The rear end of a surveying telescope needs one part to carry an erecting prism, a reticle and an eyepiece in line. Datum: the rear face of the telescope's tube; forward is toward the objective.

The tube is threaded 30 × 0.5 for 5 mm from that face. Inside it a focusing sleeve, bore 22.6, slides to within 5.2 of the face. Round the tube turns a focus ring, 54 across, with a seal of 39 mm outside diameter in its end. Nothing yet stops that ring from coming off backward.

The prism's mount is 19 across and sits from 3 to 17 forward. The reticle's mount is 16 across, from 1 to 5 behind the face. It must be centred by hand, then locked. The eyepiece screws in by M12 × 0.5, its shoulder 8 behind the face.

The tilt axis is 75 forward, and the telescope swings past a floor 94 from it. Stray light matters. 1,000 a year.

Three optical parts share one axis, so I turn the holder from 6061-T6 and anodise it black.

A snout 22 mm across carries the prism in a 19.04 mm bore. It reaches inside the focusing sleeve with 0.3 mm of gap all round. The 30 mm thread ends 5 mm forward, 0.2 mm short of the sleeve's last position.

Behind the tube is a flange 42 mm across and 8 thick. It is wider than the 39 mm seal, so it overlaps the metal of the focus ring and keeps it on.

The reticle goes in from the front, through the prism's bore, into a room 17.6 mm across. That leaves 0.8 mm each way for centring. Four radial M3 threads through the flange hold the centring screws, which lock one another. The eyepiece's thread is behind it.

The flange's corner is √(83² + 21²) = 85.6 mm from the tilt axis, so it clears the floor by 8 mm.

The part in CadQuery (millimetres):

```python
"""Eyepiece holder, built along z, which points backward from the tilt axis at z = 0; the tube's rear face is at z = 75."""

import cadquery as cq

BOND = 0.04  # glue line, on the diameter

TUBE_Y = (8.5, 51, 75)
EYE_THREAD = 30
ERECTOR_D, ERECTOR_Y, RETICLE_Y, RETICLE_ROOM = 19, (58, 72), (76, 80), 17.6
EYEPIECE_D = 12
EYEPIECE_SEAT = 83
EYE_FLANGE = 42

# half section (radius, z)
EYE_HOLDER = [
    ((ERECTOR_D + BOND) / 2, ERECTOR_Y[0]),
    (11 - 0.3, ERECTOR_Y[0]),
    (11, ERECTOR_Y[0] + 0.3),
    (11, TUBE_Y[2] - 5),
    (EYE_THREAD / 2 - 0.5, TUBE_Y[2] - 5),
    (EYE_THREAD / 2, TUBE_Y[2] - 4.5),
    (EYE_THREAD / 2, TUBE_Y[2] - 1.5),
    (EYE_THREAD / 2 - 0.7, TUBE_Y[2] - 1.5),
    (EYE_THREAD / 2 - 0.7, TUBE_Y[2]),
    (EYE_FLANGE / 2, TUBE_Y[2]),
    (EYE_FLANGE / 2, EYEPIECE_SEAT - 1),
    (EYE_FLANGE / 2 - 1, EYEPIECE_SEAT),
    (EYEPIECE_D / 2, EYEPIECE_SEAT),
    (EYEPIECE_D / 2, RETICLE_Y[1]),
    (RETICLE_ROOM / 2, RETICLE_Y[1]),
    (RETICLE_ROOM / 2, ERECTOR_Y[1]),
    ((ERECTOR_D + BOND) / 2, ERECTOR_Y[1]),
]

holder = cq.Workplane("XZ").polyline(EYE_HOLDER).close().revolve(360, (0, 0), (0, 1))

# four reticle screws, square to each other
for plane in ("YZ", "XZ"):
    screws = (
        cq.Workplane(plane, origin=(0, 0, sum(RETICLE_Y) / 2))
        .circle(3 / 2)
        .extrude(EYE_FLANGE, both=True)
    )
    holder = holder.cut(screws)

result = holder
```
